Case for a robot's knee and hip roll drives, 80 a year. The drive's axis is z, and its link's face is z = 0.

- A rear cover fills z = 0 to 3, centres in an 85 mm bore, and has two M2.5 screws on a 92 mm circle, at 90 and 270 degrees.
- Stator: 85 mm across, z = 9 to 27, windings to z = 30, with an 8 mm key at radius 39.25, at 180 degrees, just behind it.
- Ring gear: 50 mm across, z = 9.5 to 34.3, bonded in.
- The rotor's cup turns round the gear with a 54.2 mm bore.
- Rear rotor bearing: 21 x 5, from z = 4.
- Output bearing: 51 x 5, from z = 34.5, on a 0.2 mm shim against the ring gear. A retainer clamps it with six M2.5 screws on 57 mm.
- Eight M3 screws on 92 mm, every 45 degrees from 22.5, run from z = 35 through to the link. A mating plate there has a 64 mm bore.

Nothing may reach beyond 50 mm from the axis. Peak torque is 90 N m, and the stator's heat must get out.

Every important fit here is round and on one axis, so the case is turned from 6061, which also conducts the stator's heat well. The ribs and holes are milled afterwards.

The stator lies directly in the outer wall, 2.5 mm thick on a 90 mm body. Eight ribs give the long screws their metal and reach 49.5 mm from the axis.

The gear has to sit inside the spinning rotor, so a second tube of 50 mm bore and 53 mm outside stands in from the front wall. Its 1.5 mm wall leaves 0.6 mm to the rotor. At 90 N m the shear in it is 90,000 / (2π x 25.75² x 1.5) = 14 MPa. The tube's rear end carries the rotor bearing.

The ring gear's end backs the output bearing, so no shoulder is cut for it. The case holds 3 mm of that bearing's width and leaves the rest for the retainer to centre on. A 2.5 mm high nose fits the 64 mm bore.

CAD program (CadQuery, mm):

```python
"""Long housing."""

import math
import cadquery as cq

CLEAR = {2.5: 2.9, 3: 3.4, 4: 4.5, 5: 5.5, 6: 6.6}
PLAY = 0.06
LEAD = 0.4
SEAT_NIP = 0.01
CORNER = 4.25  # inside corners, for an 8 mm cutter
# crossed rollers for a tilt of 60 N m; under: from the output's face
OUTSIDE, WIDTH, UNDER, NOSE_D, SCREW_R, SCREWS = 51, 5, 3.5, 64, 28.5, 6
STACK = 18  # stator stack
BODY_D, NOSE_H, OUT_RISE = 90, 2.5, 8
BOLT_R, LUG_R, LOW_LUG = 46, 3.5, 7
COVER_LUGS = (90, 270)  # the cover's own two screws
COVER_T = 3
SHIM = 0.2
GEAR_D, TUBE_D, FRONT_WALL, ROOT_R = 50, 53, 2.5, 31.5
REAR_RACE_Z, CAP_Z, GEAR_Z, STACK_Z, END_TURNS = 4, 7, 9.5, 9, 3
STATOR_D = 85
STATOR_RIM = 1.2
STATOR_KEY = (-39.25, 0)
ROTOR_BEARING = (12, 21, 5)
RIBS = [22.5 + k * 45 for k in range(8)]


def polar(radius, angle, centre=(0, 0)):
    a = math.radians(angle)
    return (centre[0] + radius * math.cos(a), centre[1] + radius * math.sin(a))


def ribbed(angles, start, end):
    """The round body from start to end, with a rib or lug for each screw."""
    body, angles = BODY_D / 2, sorted(angles)
    reach = body + CORNER  # to the centres of the hollows beside each rib
    off = math.degrees(math.acos((reach**2 + BOLT_R**2 - (LUG_R + CORNER) ** 2) / (2 * reach * BOLT_R)))
    hollow = polar(reach, off)
    lean = math.degrees(math.atan2(hollow[1], hollow[0] - BOLT_R))

    outline = cq.Workplane("XY", origin=(0, 0, start)).moveTo(*polar(body, angles[0] - off))
    for a, following in zip(angles, angles[1:] + angles[:1]):
        screw = polar(BOLT_R, a)
        outline = (
            outline.radiusArc(polar(LUG_R, a - lean, screw), CORNER)
            .radiusArc(polar(LUG_R, a + lean, screw), -LUG_R)
            .radiusArc(polar(body, a + off), CORNER)
            .radiusArc(polar(body, following - off), -body)
        )
    return outline.close().extrude(end - start)


def turned(profile):
    """Revolves corners (radius, z) about z."""
    return cq.Workplane("XZ").polyline(profile).close().revolve(360, (0, 0, 0), (0, 1, 0))


def holes(radius, first, count, d, start, end):
    """Cutters for a ring of screw holes."""
    return (
        cq.Workplane("XY", origin=(0, 0, start))
        .polarArray(radius, first, 360, count)
        .circle(d / 2)
        .extrude(end - start)
    )


front = STACK_Z + STACK + END_TURNS + 2.5 + FRONT_WALL
race = front + OUT_RISE - UNDER - WIDTH
lugs, seat = COVER_T + LOW_LUG, (OUTSIDE - SEAT_NIP) / 2
top, stack_end, wall, cap = front + NOSE_H, STACK_Z + STACK, min(front - FRONT_WALL, race - 2), ROTOR_BEARING[1] / 2
root, bore, nose = wall - 1.5, (STATOR_D + PLAY) / 2, (NOSE_D - PLAY) / 2
cap_bore = cap + PLAY / 4
shoulder = race - SHIM - 0.2  # the ring gear is the bearing's outer ring's shoulder

case = ribbed([*RIBS, *COVER_LUGS], COVER_T, lugs).union(ribbed(RIBS, lugs, front))
case = case.union(turned([(0, front), (nose, front), (nose, top - LEAD), (nose - LEAD, top), (0, top)]))

# the motor's room
case = case.cut(
    turned(
        [
            (cap + 1.5, COVER_T),
            (bore + 0.3, COVER_T),
            (bore, COVER_T + 0.3),
            (bore, stack_end),
            (bore - STATOR_RIM, stack_end),
            (bore - STATOR_RIM, wall),
            (ROOT_R, wall),
            (ROOT_R, root),
            (TUBE_D / 2, root),
            (TUBE_D / 2, CAP_Z),
            (cap + 1.5, CAP_Z),
        ]
    )
)
case = case.cut(
    cq.Workplane("XY", origin=(0, 0, COVER_T)).center(*STATOR_KEY).circle(CORNER).extrude(STACK_Z - COVER_T)
)

# the bearing seats and the gear's room, with their lead-ins
case = case.cut(
    turned(
        [
            (0, COVER_T),
            (cap - 1.5, COVER_T),
            (cap - 1.5, REAR_RACE_Z),
            (cap_bore, REAR_RACE_Z),
            (cap_bore, GEAR_Z - 0.3),
            (cap_bore + 0.3, GEAR_Z),
            (GEAR_D / 2, GEAR_Z),
            (GEAR_D / 2, shoulder),
            (seat, shoulder),
            (seat, top - 0.3),
            (seat + 0.3, top),
            (0, top),
        ]
    )
)

case = case.cut(holes(SCREW_R, 0, SCREWS, 2.5, root, top))
case = case.cut(holes(BOLT_R, COVER_LUGS[0], len(COVER_LUGS), 2.5, COVER_T, lugs))
case = case.cut(holes(BOLT_R, RIBS[0], len(RIBS), CLEAR[3], COVER_T, front))

result = case
```
